First link of a desktop robot's arm, between shoulder roll (x, outward) and shoulder bend (y). Datum: where the axes cross. Indoors, 200 a year.

- Roll hub: 32 mm, x −56 to −45, with a 35 mm flange at x −56 on which the link seats; M2.5 threads at x −50.5, ±z. Flutes at 0, 50, 130, 180, 270° from +z toward −y.
- Cover ring: 52 mm, butting at x −60.5, with a 40 x 1.5 mm spigot. A 35 mm nose turns inside it and reaches to x −57.5.
- Bend carrier: 40 mm, y −0.25 to −10.25; threads at y −5.75, ±z. Same flute angles, from −z toward −x.
- All flutes: radius 4, depth 1.2.
- Drive behind the carrier: 37 mm across, to y −38; 12 mm wide socket toward −x, to radius 20.
- Lid: 24.4 mm; posts at z ±7.25 rest at y −42.6, 1.6 mm thread-forming screws.
- The next link's 46 mm barrel turns beyond y 0.25, −65 to 115° from +x toward +z. Its tube, up to 47 mm thick, swings with it.
- Loads: 3.3 N m bending, 4.8 N m torque.

Two crossed sockets, a hollow for the drive and a smooth outside would need several mould slides. At 200 a year I print the link in PA12 as one shell, and paint it.

A tube tapers from the 52 mm ring into a 46 mm barrel with a domed end; a 12 mm blend joins them. Walls are 2 mm, and the shell stays solid round both metal parts. Five lobes in each socket enter the flutes. At 4.8 N m they press with about 5 MPa. They are broached after painting, since a raw print would not give their 0.02 mm press. The program draws them finished, so the print file needs 0.3 mm of stock on them. The countersinks sit 0.15 mm off the threads, so the screws pull the link onto its seats. A print scatters by more than that, so these screw holes are left out of the print file and drilled after broaching, measured from the seats.

On the neighbour's side the tube is scooped away 25 mm from the bend axis, 2 mm clear of the turning barrel. The scoop is tilted by 30°, which favours the longer swing. The lid's opening is 21.5 mm wide, with two lugs for its screws.

CAD program (CadQuery, mm):

```python
"""Shoulder."""

import math
import cadquery as cq

J1_SEAM, J2_AT = 100, 165  # along a shoulder axis
WALL = 2
GAP, SEAM, RIM, PLAY = 0.5, 0.3, 1, 0.3  # running gap, edge break at a seam, radius of a scoop's rim, play of a printed socket
SHOULDER_D = 52
ARM_D = 47
RING_W = 4
BARREL_D, BARREL_L, DOME_EDGE, DOME_CROWN = 46, 46.5, 13, 60  # the length is taken from the joint's middle
CAP_D, CAP_SEAT, CAP_SCREW_R, CAP_SCREW_SEAT = 25, 43.6, 7.25, 44.1
CAP_LUG, CAP_LUG_SEAT = (4.4, 4), 42.6  # width and height of the two lugs that take a cap's screws
SHOULDER_TUBE = [(J1_SEAM + GAP + RING_W - J2_AT, SHOULDER_D / 2), (-32, 25), (0, 22.2)]  # x and radius
SHOULDER_SCOOP = (25, 30)
SCOOP_SLOPE = 0.2
SHOULDER_BLEND = 12
LEAD = 0.5
FLUTE_R = 4
FLUTE_DEPTH = 1.2
FLUTES = (0, 50, 130, 180, 270)
LOBE_PRESS = 0.02
CHIP_ROOM = 0.7
DRAW = 0.15
CARRIER_D = 40
CARRIER_L = 10
CARRIER_SCREW_Z = -5.5
NOSE_D = 35
NOSE_L = 17.5
SETBACK = 10  # the carrier of a roll joint lies so far inside its link
HUB_D = 32
HUB_TOP = 30
HUB_SCREW_Z = 24.5
FLANGE_Z, RING_SPIGOT = 1.5, (40, 1.5)  # a hub's flange ends so far above the carrier; diameter and length of a seam ring's spigot
MOTOR_BACK = -33.4
JOINT_BOARD_D = 37
SOCKET_WAY = 14
SUNK = 2.24
SCREW, DRAW_CLEAR = 2.5, 2.9
PILOT = 1.25

J1_HUB = cq.Location(cq.Plane((J1_SEAM - SETBACK - J2_AT, 0, 0), (0, 0, 1), (1, 0, 0)))
J2_CASE = cq.Location(cq.Plane((0, -GAP / 2, 0), (0, 0, -1), (0, 1, 0)))
ARM_SEAT_R = ARM_D / 2 - SEAM
BARREL_SEAT_R = BARREL_D / 2 - SEAM
RING_FACE = SETBACK + GAP + RING_W  # of a link behind a large seam ring


def placed(place, body):
    return body.newObject([shape.moved(place) for shape in body.vals()])


def rod(d, z0, z1):
    return cq.Workplane("XY", origin=(0, 0, z0)).circle(d / 2).extrude(z1 - z0)


def turned(profile):
    """A solid of revolution about z through (radius, z) corners."""
    return cq.Workplane("XZ").polyline(profile).close().revolve(360, (0, 0, 0), (0, 1, 0))


def without_lobes(body, d, mouth, end):
    """Leaves the lobes of a link standing in a socket: round bars with a lead-in that reach FLUTE_DEPTH into a diameter d."""
    r = FLUTE_R + LOBE_PRESS
    lead_end = mouth + math.copysign(LEAD, end - mouth)
    bar = turned([(0, mouth), (r - LEAD, mouth), (r, lead_end), (r, end), (0, end)])
    bar = bar.translate((d / 2 - FLUTE_DEPTH + FLUTE_R, 0, 0))
    for a in FLUTES:
        body = body.cut(bar.rotate((0, 0, 0), (0, 0, 1), a))
    return body


def drawbore(r, z, depth):
    """Two countersunk screw holes that point at the z axis."""
    clear, sink = DRAW_CLEAR / 2, SUNK * SCREW / 2 + DRAW
    hole = turned([(0, -depth), (clear, -depth), (clear, clear - sink), (sink, 0), (sink, depth), (0, depth)])
    hole = hole.rotate((0, 0, 0), (0, 1, 0), 90).translate((r, 0, z))
    return hole.union(hole.rotate((0, 0, 0), (0, 0, 1), 180))


def seam_edges(body, first, second):
    """The edges along which two bodies meet."""
    skins = [first.shells().val(), second.shells().val()]

    def on_seam(edge):
        middle = cq.Vertex.makeVertex(*edge.positionAt(0.5).toTuple())
        return all(middle.distance(skin) < 0.01 for skin in skins)

    return body.edges().filter(on_seam)


def large_hub_socket():
    """Room for a hub and its flange, with the rebate for the seam ring."""
    r, flange, seat = (HUB_D + PLAY) / 2, NOSE_D / 2 + GAP, NOSE_L + FLANGE_Z
    ring_r, ring_end = (RING_SPIGOT[0] + PLAY) / 2, RING_FACE + RING_SPIGOT[1] + PLAY
    socket = turned(
        [
            (0, RING_FACE),
            (ring_r, RING_FACE),
            (ring_r, ring_end),
            (flange, ring_end),
            (flange, seat),
            (r + SEAM, seat),
            (r, seat + SEAM),
            (r, HUB_TOP + PLAY),
            (0, HUB_TOP + PLAY),
        ]
    )
    return without_lobes(socket, HUB_D, seat + PLAY, HUB_TOP + PLAY - CHIP_ROOM)


def large_carrier_socket():
    """A printed bore below z = 0 with its lead-in."""
    r = (CARRIER_D + PLAY) / 2
    socket = turned([(0, 0), (r + SEAM, 0), (r, -SEAM), (r, -CARRIER_L), (0, -CARRIER_L)])
    return without_lobes(socket, CARRIER_D, -LEAD, CHIP_ROOM - CARRIER_L)


def barrel(wall):
    """The barrel of a bend joint, with a dome at each end."""
    r, end, crown, edge = BARREL_D / 2 - wall, BARREL_L - wall, DOME_CROWN - wall, DOME_EDGE - wall
    a = math.asin((r - edge) / (crown - edge))  # where crown and edge meet, seen from the crown's centre
    b = (a + math.pi / 2) / 2
    crown_y = end - crown
    edge_y = crown_y + (crown - edge) * math.cos(a)
    top_x, top_y = crown * math.sin(a / 2), crown_y + crown * math.cos(a / 2)
    join_x, join_y = crown * math.sin(a), crown_y + crown * math.cos(a)
    side_x, side_y = r - edge + edge * math.sin(b), edge_y + edge * math.cos(b)
    return (
        cq.Workplane("XY")
        .moveTo(0, -end)
        .threePointArc((top_x, -top_y), (join_x, -join_y))
        .threePointArc((side_x, -side_y), (r, -edge_y))
        .lineTo(r, edge_y)
        .threePointArc((side_x, side_y), (join_x, join_y))
        .threePointArc((top_x, top_y), (0, end))
        .close()
        .revolve(360, (0, 0, 0), (0, 1, 0))
    )


def tube(wall):
    """A round tube whose radius follows a parabola through the three rows, lofted over evenly spaced sections."""
    (x0, r0), (x1, r1), (x2, r2) = SHOULDER_TUBE
    half = (x2 - x0) / 2
    bulge = r1 - r0 - (r2 - r0) * (x1 - x0) / (x2 - x0)  # of the middle row over a straight cone
    middle_r = (r0 + r2) / 2 + bulge * half**2 / ((x1 - x0) * (x2 - x1))
    return (
        cq.Workplane("YZ", origin=(x0, 0, 0))
        .circle(r0 - wall)
        .workplane(offset=half)
        .circle(middle_r - wall)
        .workplane(offset=half)
        .circle(r2 - wall)
        .loft()
    )


def scoop(wall):
    """What is cut from a link to let its neighbour swing."""
    distance, tilt = SHOULDER_SCOOP
    x, near, far = -(distance + wall), -(GAP / 2 + wall), 60
    return (
        cq.Workplane("XY", origin=(0, 0, -80))
        .polyline([(70, near), (x, near), (x - 60 * SCOOP_SLOPE, far), (70, far)])
        .close()
        .extrude(160)
        .edges(cq.selectors.NearestToPointSelector((x, near, 0)))
        .fillet(2 + wall)
        .rotate((0, 0, 0), (0, 1, 0), -tilt)
    )


def knuckle():
    """The outside and the room of a link at a bend joint. The tube comes from -x and the barrel stands toward -y."""
    first, second = barrel(0), tube(0)
    whole = seam_edges(first.union(second), first, second).fillet(SHOULDER_BLEND)
    whole = whole.edges("<X").chamfer(SEAM)
    hollow = scoop(0)
    skin = seam_edges(whole.cut(hollow), whole, hollow).fillet(RIM)
    return skin, barrel(WALL).union(tube(WALL)).cut(scoop(WALL))


BEND_SLEEVE = rod(BARREL_D - 1, -CARRIER_L - WALL, 1)
HUB_SLEEVE = rod(SHOULDER_D + 4, SETBACK, HUB_TOP)
CAP_LEDGE = rod(CAP_D + 9, -50, GAP / 2 + 1.5 - CAP_SEAT)


def make_shoulder():
    skin, room = knuckle()
    room = (
        room.cut(placed(J1_HUB, HUB_SLEEVE))
        .cut(placed(J2_CASE, BEND_SLEEVE))
        .cut(placed(J2_CASE, CAP_LEDGE))
    )
    part = skin.cut(room)

    part = part.cut(placed(J1_HUB, large_hub_socket()))
    part = part.cut(placed(J1_HUB, drawbore(ARM_SEAT_R, HUB_SCREW_Z + DRAW, 11)))

    # The socket, the way for motor, board and bus socket behind it, and the screw holes.
    back = -CARRIER_L - WALL - 1
    way = rod(CARRIER_D + PLAY, back, 0).intersect(
        cq.Workplane("XY", origin=(0, 0, back)).box(SOCKET_WAY, CARRIER_D, -back, centered=(True, False, False))
    )
    part = part.cut(placed(J2_CASE, large_carrier_socket()))
    part = part.cut(placed(J2_CASE, rod(JOINT_BOARD_D + GAP, back, 0)))
    part = part.cut(placed(J2_CASE, way))
    part = part.cut(placed(J2_CASE, drawbore(BARREL_SEAT_R, CARRIER_SCREW_Z - DRAW, 7)))

    # The recess for a joint cap, and the opening under it with a lug for each screw.
    width, high = CAP_LUG
    lug = (
        cq.Workplane("XY", origin=(CAP_SCREW_R - width / 2 + CAP_D / 4, 0, GAP / 2 - CAP_LUG_SEAT))
        .rect(CAP_D / 2, width)
        .extrude(high)
        .edges("|Z")
        .fillet(width / 2 - 0.1)
    )
    pilots = (
        cq.Workplane("XY", origin=(0, 0, GAP / 2 - CAP_SCREW_SEAT))
        .pushPoints([(-CAP_SCREW_R, 0), (CAP_SCREW_R, 0)])
        .circle(PILOT / 2)
        .extrude(CAP_SCREW_SEAT - CAP_LUG_SEAT + high)
    )
    part = part.cut(placed(J2_CASE, rod(CAP_D, -50, GAP / 2 - CAP_SEAT + PLAY)))
    part = part.cut(placed(J2_CASE, rod(CAP_D - 3.5, -50, MOTOR_BACK)))
    part = part.union(placed(J2_CASE, lug))
    part = part.union(placed(J2_CASE, lug.rotate((0, 0, 0), (0, 0, 1), 180)))
    return part.cut(placed(J2_CASE, pilots))


result = make_shoulder()
```
